This block closes the motor end of a 110 mm wide linear axis, is 35 mm long, and holds the screw against 2 kN either way and an 11 kN buffer blow directed outwards. From base, mid-width and the body's end face, the screw lies at height 24.5 with two 32 mm bearings filling depths 7.5 to 27.5, kept in by a 38.5 x 36 mm plate at depths 0.2 to 6.7 on four M4 (29 x 26); the motor needs a 40 H7 pilot 2.5 deep and four M6 on 46 x 33, and the body takes M5 screws at ±47.5, heights 4.5 and 44.5, and 4 mm dowels at ±32, height 5. Two roller holders, 22.8 x 11.8 mm, slide to depth 19.5 at ±32, height 40.3, drawn by M3 screws and changed from above under 2.5 mm lids, while a 30 x 20 x 4 mm cover tongue lies flush on top, at height 48.8, with M3 screws at ±10, depth 12. The body's side grooves, 5 mm wide and 4 deep at height 9 and a T-slot 3 mm wide at the mouth, 4.4 inside and 3.5 deep at height 46, must stay open at their ends; 600 a year.

Bearing line and body must agree, so the block is milled from 6061-T6 with bearing seat, dowel holes and inner face cut in one holding. The motor pilot is held within 0.05 mm of the same dowel.

- **Bearing shoulder:** a 27 mm bore leaves a 5 mm thick ring between bearings and pilot. The outward blow passes through it and the four M5 screws into the body.
- **Retainer pocket:** 7 mm deep, so the plate stops 0.3 mm short of its floor and clamps the bearings.
- **Dowels:** one fits a hole, the other a slot, so their spacing can't jam the block.
- **Roller pockets:** 23 mm wide, 19.5 mm deep and open at the top, so rollers come out with the block in place.
- **Corner recesses:** they sink the M5 heads below the motor face.

The block stands 0.3 mm off the base plane, so only the body touches the machine. It is anodised.

The part in CadQuery (millimetres):

```python
"""Drive end block."""

import cadquery as cq

WIDTH = 110
HEAD_L = 35
AXIS_H = 24.5
PITCH = {3: 0.5, 4: 0.7, 5: 0.8, 6: 1, 8: 1}  # M8 is a fine thread, not used in this part
CLEAR = {3: 3.4, 4: 4.5, 5: 5.5}
HEAD_ROOM_D = 6.2  # round the head of ISO 4762 or ISO 7380 M3
LEAD_IN, SMALL_LEAD_IN, THREAD_SINK, REAM_ROOM = 0.5, 0.3, 0.2, 0.6
RAIL_Y, SEAT_H = 32, 10.5
BLOCK_T = 24
PLATE_H = SEAT_H + BLOCK_T
STRIP_T = 1
GUIDE_PLAY = 0.3
ROLLER_D = 9
ROLLER_H = PLATE_H + GUIDE_PLAY + STRIP_T + ROLLER_D / 2
POCKET_W, POCKET_T, POCKET_DEPTH, POCKET_R = 23, 12, 19.5, 2.5  # leaves each roller 2.5 more for retensioning
BOSS_L = 6
BOSS_HOLE_D = 7
TENSION_HEAD_DEPTH = 4
SHEET_T = 2.5
LID_PLAY, TAB_W, TAB_END, TAB_R, TAB_SCREW_DEPTH, TAB_TAP = 0.2, 12, 32.5, 3.2, 28, 6.2  # the roller cap and its tab
RELIEF_DEPTH = 0.3
GROOVE_H = 9
GROOVE_DEPTH = 4
SLOT_DEPTH = 3.5
HEAD_LOW_H, HEAD_T, HEAD_EDGE, HEAD_CHAMFER = RELIEF_DEPTH, 48.5, 0.5, 1
HEAD_TOP_H = HEAD_LOW_H + HEAD_T
END_SCREW_Y, END_SCREW_RISE, RECESS_Y = 47.5, 20, 42
RECESS_R = 4
LOW_RECESS_H, LOW_RECESS_DEPTH, HIGH_RECESS_H, HIGH_RECESS_DEPTH = 9, 6, 40, 9.5
NOTCH_L, NOTCH_R = 9, 2.5
LOW_NOTCH_W, HIGH_NOTCH_H = 9.5, 41
DOWEL_D = 4
DOWEL_Y = 32
DOWEL_H = 5
DOWEL_DEPTH = 7
DOWEL_SLIP = 0.02
DOWEL_SLOT = 1.5
PILOT_D, PILOT_DEPTH = 40, 2.5  # centres the motor's bell housing
MOTOR_HOLES, MOTOR_TAP = (46, 33), 12
COVER_PLAY = 0.2
COVER_END_PLAY = 0.8
TONGUE_W, TONGUE_L, TONGUE_T, TONGUE_R = 30, 20, 4, 4
COVER_SCREW_Y, COVER_SCREW_DEPTH, COVER_TAP = 10, 12, 4.8
FIXED_D = 32
FIXED_W = 10
FIXED_DEPTH = 7.5
FIXED_END = FIXED_DEPTH + 2 * FIXED_W
ABUTMENT_D = 27
RETAINER_W, RETAINER_B, RETAINER_T, RETAINER_R, RETAINER_PLAY = 38.5, 36, 6.5, 4.5, 0.2
RETAINER_HOLES = (29, 26)
RETAINER_TAP = 12.4
SPIGOT_L = 0.8
RETAINER_GAP = 0.3
RETAINER_DEPTH = FIXED_DEPTH - SPIGOT_L - RETAINER_T
RETAINER_SEAT = RETAINER_DEPTH + RETAINER_T + RETAINER_GAP
SIDES = (-1, 1)
CENTRE = [(0, 0)]
END_SCREWS = [(s * END_SCREW_Y, AXIS_H + t * END_SCREW_RISE) for t in SIDES for s in SIDES]


def grid(size):
    """The four corners of a rectangle about the origin."""
    return [(i * size[0] / 2, j * size[1] / 2) for i, j in ((-1, -1), (1, -1), (1, 1), (-1, 1))]


def both_sides(half):
    """A symmetric outline from the corners (y, height) of its right half."""
    return half + [(-y, h) for y, h in reversed(half)]


def rounded(spots, width, height, radius, depth, z=0):
    """Blocks with rounded upright edges, centred on the spots."""
    return (
        cq.Workplane("XY", origin=(0, 0, z))
        .pushPoints(spots)
        .rect(width, height)
        .extrude(depth)
        .edges("|Z")
        .fillet(radius)
    )


def inner(h, depth=0.0, across=0.0):
    """A workplane on an end block's inner side, looking at the body."""
    return cq.Workplane("back", origin=(across, h, depth))


def at(body, plane, spots):
    """The body with spots on a workplane, ready for holes."""
    return body.copyWorkplane(plane).pushPoints(spots)


def core_depth(size, depth):
    """Full depth of the tap drill under a thread of that depth."""
    return depth + 1.5 * PITCH[size] + 0.01


def pilot_drill(d):
    return round(d - 0.2, 1)


def tapped(body, plane, spots, size, depth):
    """Blind threads with their tap drills."""
    body = at(body, plane, spots).cskHole(size, size + 2 * THREAD_SINK, 90, depth)
    return at(body, plane, spots).hole(size - PITCH[size], core_depth(size, depth))


def reamed(body, plane, spots, d, depth):
    """Blind reamed holes with their pilot drills."""
    body = at(body, plane, spots).cskHole(d, d + 2 * LEAD_IN, 90, depth)
    return at(body, plane, spots).hole(pilot_drill(d), depth + REAM_ROOM)


def tongue_seat():
    """An end block's seat for the cover; its mouth is rounded like the tongue's root."""
    w, deep, mouth = TONGUE_W / 2 + COVER_PLAY, TONGUE_L + COVER_END_PLAY, TONGUE_W / 2 + TONGUE_R + 1
    return (
        cq.Workplane("XZ", origin=(0, HEAD_TOP_H, 0))
        .polyline(both_sides([(w, deep), (w, 0), (mouth, 0), (mouth, -1)]))
        .close()
        .extrude(TONGUE_T)
        .edges("|Y")
        .edges(cq.selectors.BoxSelector((-w - 1, 0, -0.5), (w + 1, HEAD_TOP_H + 1, deep + 1)))
        .fillet(TONGUE_R)
    )


def tab_seats():
    """An end block's seats for the tabs of the roller caps."""
    start, end = POCKET_DEPTH - 1, TAB_END + LID_PLAY
    return (
        cq.Workplane("XZ", origin=(0, HEAD_TOP_H, 0))
        .pushPoints([(s * RAIL_Y, (start + end) / 2) for s in SIDES])
        .rect(TAB_W + 2 * LID_PLAY, end - start)
        .extrude(SHEET_T)
        .edges("|Y and >Z")
        .fillet(TAB_R)
    )


def head_corners():
    """An end block's outline across the unit, with its long edges broken."""
    side, e = WIDTH / 2, HEAD_EDGE
    return both_sides([(side - e, HEAD_LOW_H), (side, HEAD_LOW_H + e), (side, HEAD_TOP_H - e), (side - e, HEAD_TOP_H)])


def head_blank():
    """What both end blocks share: x across, y the height, z outward from the body."""
    side = WIDTH / 2
    head = cq.Workplane("XY").polyline(head_corners()).close().extrude(HEAD_L)
    # corner recesses for the screw heads
    for h, depth, way in ((LOW_RECESS_H, LOW_RECESS_DEPTH, -1), (HIGH_RECESS_H, HIGH_RECESS_DEPTH, 1)):
        spots = [(s * (RECESS_Y + 10), h + way * 10) for s in SIDES]
        head = head.cut(rounded(spots, 20, 20, RECESS_R, -depth, HEAD_L))
    head = head.faces(">Z").edges().filter(lambda e: e.Length() > 20).chamfer(HEAD_CHAMFER)
    # notches that open the ends of the side grooves
    low = [(s * side, GROOVE_H) for s in SIDES]
    high = [(s * side, HIGH_NOTCH_H + 10) for s in SIDES]
    head = head.cut(rounded(low, 2 * GROOVE_DEPTH, LOW_NOTCH_W, NOTCH_R, NOTCH_L))
    head = head.cut(rounded(high, 2 * SLOT_DEPTH, 20, NOTCH_R, NOTCH_L))
    # pockets for the strip rollers, open to the carriage's side, with the bores of the tension screws
    pockets = [(s * RAIL_Y, ROLLER_H + POCKET_T / 2) for s in SIDES]
    head = head.cut(rounded(pockets, POCKET_W, 2 * POCKET_T, POCKET_R, POCKET_DEPTH))
    rails = [(s * RAIL_Y, 0) for s in SIDES]
    head = at(head, inner(ROLLER_H, POCKET_DEPTH), rails).hole(BOSS_HOLE_D, BOSS_L)
    outer = cq.Workplane("XY", origin=(0, ROLLER_H, HEAD_L))
    head = at(head, outer, rails).cboreHole(CLEAR[3], HEAD_ROOM_D, TENSION_HEAD_DEPTH)
    head = at(head, cq.Workplane("XY", origin=(0, 0, HEAD_L)), END_SCREWS).hole(CLEAR[5])
    # one dowel locates the block, the other clocks it in a slot
    head = reamed(head, inner(DOWEL_H, across=DOWEL_Y), CENTRE, DOWEL_D + DOWEL_SLIP, DOWEL_DEPTH)
    slot = (
        cq.Workplane("XY")
        .pushPoints([(-DOWEL_Y, DOWEL_H)])
        .slot2D(DOWEL_SLOT + DOWEL_D + DOWEL_SLIP, DOWEL_D + DOWEL_SLIP)
        .extrude(DOWEL_DEPTH)
    )
    mouth = cq.selectors.BoxSelector(
        (-DOWEL_Y - 4, DOWEL_H - 3, -1), (-DOWEL_Y + 4, DOWEL_H + 3, 1), boundingbox=True
    )
    head = head.cut(slot).edges(mouth).chamfer(LEAD_IN)
    # seats and threads for the cover and the roller caps
    head = head.cut(tongue_seat())
    cover_plane = cq.Workplane("top", origin=(0, HEAD_TOP_H - TONGUE_T, COVER_SCREW_DEPTH))
    head = tapped(head, cover_plane, [(s * COVER_SCREW_Y, 0) for s in SIDES], 3, COVER_TAP)
    head = head.cut(tab_seats())
    tab_plane = cq.Workplane("top", origin=(0, HEAD_TOP_H - SHEET_T, TAB_SCREW_DEPTH))
    return tapped(head, tab_plane, rails, 3, TAB_TAP)


head = head_blank()
# seat of the retainer
seat_w, seat_b = RETAINER_W + 2 * RETAINER_PLAY, RETAINER_B + 2 * RETAINER_PLAY
seat_mouth = cq.selectors.BoxSelector(
    (-seat_w / 2 - 1, AXIS_H - seat_b / 2 - 1, -1), (seat_w / 2 + 1, AXIS_H + seat_b / 2 + 1, 1), boundingbox=True
)
head = (
    head.cut(rounded([(0, AXIS_H)], seat_w, seat_b, RETAINER_R, RETAINER_SEAT))
    .edges(seat_mouth)
    .chamfer(SMALL_LEAD_IN)
)
seat = inner(AXIS_H, RETAINER_SEAT)
head = at(head, seat, CENTRE).cskHole(FIXED_D, FIXED_D + 2 * LEAD_IN, 90, FIXED_END - RETAINER_SEAT)
head = at(head, seat, CENTRE).hole(ABUTMENT_D, HEAD_L)
head = tapped(head, seat, grid(RETAINER_HOLES), 4, RETAINER_TAP)
motor_side = cq.Workplane("XY", origin=(0, AXIS_H, HEAD_L))
head = (
    at(head, motor_side, CENTRE)
    .hole(PILOT_D, PILOT_DEPTH)
    .edges(cq.selectors.NearestToPointSelector((0, AXIS_H, HEAD_L)))
    .chamfer(LEAD_IN)
)
head = tapped(head, motor_side, grid(MOTOR_HOLES), 6, MOTOR_TAP)

result = head
```
